At the far end of two belt drives in a gantry robot, the belt has to turn back round a free-running wheel. Both drives use the same wheel, so we need 200 a year.

The belt is AT5, 16 mm wide, and its toothed side faces the wheel. From tooth tip to back it measures 2.7 mm. Its two spans together pull with up to 560 N, at up to 0.8 m/s.

The wheel turns on two ball bearings, 8 x 22 x 7 mm, on a fixed axle. The fork is 23.2 mm wide inside, and a 1.5 mm spacer ring goes on each side. When the belt is fully tensioned, the fork's back wall is 16 mm from the axle's centre, and neither wheel nor belt may touch it. The belt must not wander off. Expect a warm workshop and some dust.

The fork's back wall leaves 16 mm of radius. Take off 2.7 mm of belt, and the barrel can be 26.6 mm across at most. The bearings are 22 mm. So I make the barrel 26 mm: 2 mm of wall over the bearings, and 0.3 mm between belt and fork. It is smooth, and the belt runs on its tooth tips.

A lathe does the whole wheel from 6061 bar, and light metal adds little inertia to a drive that keeps reversing. Aluminium grows more than a steel ring when warm and would let go of a press fit, so the seats are 22.03 mm and the bearings are bonded in.

The wheel is 20 mm wide; with both spacers that makes 23 mm, and 0.2 mm of play in the fork. Between the bearings an 18 mm bore leaves a shoulder for each outer ring. Flanges of 30 mm diameter stand 17 mm apart and keep the 16 mm belt on the barrel.

The model, in CadQuery:

```python
"""Idler."""

import cadquery as cq

BOND = 0.03
BELT_W = {"X": 16, "Y": 25, "Z": 16}
IDLER_W = {a: w + 4 for a, w in BELT_W.items()}
IDLER_RIM = 2
BEARINGS = {6001: (12, 17.1, 28, 8), 6801: (12, 14.9, 21, 5), 608: (8, 12.5, 22, 7)}  # bore, inner ring, outside, width
IDLER_BARREL = {"X": 26, "Y": 33, "Z": 26}
IDLER_BEARING = {"X": 608, "Y": 6001, "Z": 608}
SEAT = {size: d + BOND for size, (_, _, d, _) in BEARINGS.items()}  # warm aluminium would let go of a pressed ring


def turned(*profile):
    """Revolves corners (diameter, z) about z."""
    return (
        cq.Workplane("XZ")
        .polyline([(d / 2, z) for d, z in profile])
        .close()
        .revolve(360, (0, 0), (0, 1))
    )


a = "X"

half, barrel, size = IDLER_W[a] / 2, IDLER_BARREL[a], IDLER_BEARING[a]
seat, (*_, outside, wide), d = SEAT[size], BEARINGS[size], barrel + 2 * IDLER_RIM
side = [(outside - 4, half - wide), (seat, half - wide), (seat, half - 0.3), (seat + 0.6, half), (d, half), (d, half - 1.5), (barrel, half - 1.5)]
idler = turned(*side, *[(d, -z) for d, z in side[::-1]])

result = idler
```
